- Passes a spring's force to a rocking hand lever, so that the lever returns to neutral.
- Datum: a shoulder in an aluminium housing, on the bore's axis. Below it the bore is 9.5 mm; above it a 5.1 mm hole goes through 3 mm of metal.
- The lever's flat steel lug rests 6 mm above the datum at neutral, and presses down about 2 mm from there, tilting by 5 degrees.
- At neutral the tappet must be seated on the shoulder, so that the lever has a definite rest position.
- The spring is below: 9 mm outside, 1.6 mm wire, its upper end 2.5 mm under the datum and its lower end 23 mm under. It pushes with 106 N, and about 150 N when pressed.
- Thousands of short strokes, little grease.
- 120 are made a year.

The rest position depends on one length: from the seat to the tip. So the tappet has a collar that stops on the housing's shoulder and a 5 mm nose that ends exactly 6 mm above it. Pressed down 2 mm, the nose still stands about 1 mm out of its hole, so the lug never lands on the housing.

The collar is 9.3 mm across and 2.5 mm thick, with 0.2 mm of play in the bore, and carries the spring. Under it a 5.5 mm spigot, 6.5 mm long, enters the spring's 5.8 mm inside and centres its upper end. Further down the bore guides the spring, with 0.5 mm of play, and the two may touch.

Brass slides on aluminium with little grease and doesn't seize. It also turns quickly: the tappet is parted off a bar, and the nose is turned in a second clamping. The nose ends in a shallow cone with a flat 1.2 mm across, so the lug bears near the axis as it tilts. At neutral the shoulder takes most of the spring's force. As the lug pushes the collar off it, the whole flat still bears, and 106 N give about 94 MPa. Pressed, the tilted lug bears with 150 N on the flat's edge alone. The pressure there is well above the 130 MPa that the whole flat would see, and the brass yields until the edge has bedded in. That is high for brass, so its wear has to be tested.

The model, in build123d:

```python
"""Tappet. Its collar seats on z = 0; the spigot below guides the spring."""

from build123d import *

LEAD = 0.5  # lead-in chamfer of seats and shaft ends
LEVER_PIVOT = (-5, -93.5)
ROCKER_H = 16
ROCKER_LUG = (13, 18, 4.5)
TAPPET_BORE = 9.5
TAPPET_SEAT = -96
TAPPET_T = 2.5
TAPPET_NOSE = 5
SPRING_D = 9
SPRING_WIRE = 1.6


def outline(corners):
    """A face through corners (x, y) or (x, y, radius), anticlockwise."""
    face = Face(Wire.make_polygon([c[:2] for c in corners]))
    for x, y, radius in (c for c in corners if len(c) > 2):
        face = face.fillet_2d(radius, [face.vertices().sort_by_distance((x, y, 0))[0]])
    return face


def half_section(points):
    """Points (radius, z) or (radius, z, fillet) as a face to revolve about the z axis."""
    return Plane.XZ * outline(points)


TAPPET_TOP = LEVER_PIVOT[1] + ROCKER_H / 2 - ROCKER_LUG[2]

r, nose, spigot, top = TAPPET_BORE / 2 - 0.1, TAPPET_NOSE / 2, SPRING_D / 2 - SPRING_WIRE - 0.15, TAPPET_TOP - TAPPET_SEAT
with BuildPart() as tappet:
    revolve(half_section([(0, -9), (spigot - LEAD, -9), (spigot, LEAD - 9), (spigot, -TAPPET_T), (r, -TAPPET_T), (r, 0), (nose, 0), (nose, top - 0.6), (0.6, top), (0, top)]))

result = tappet.part
```
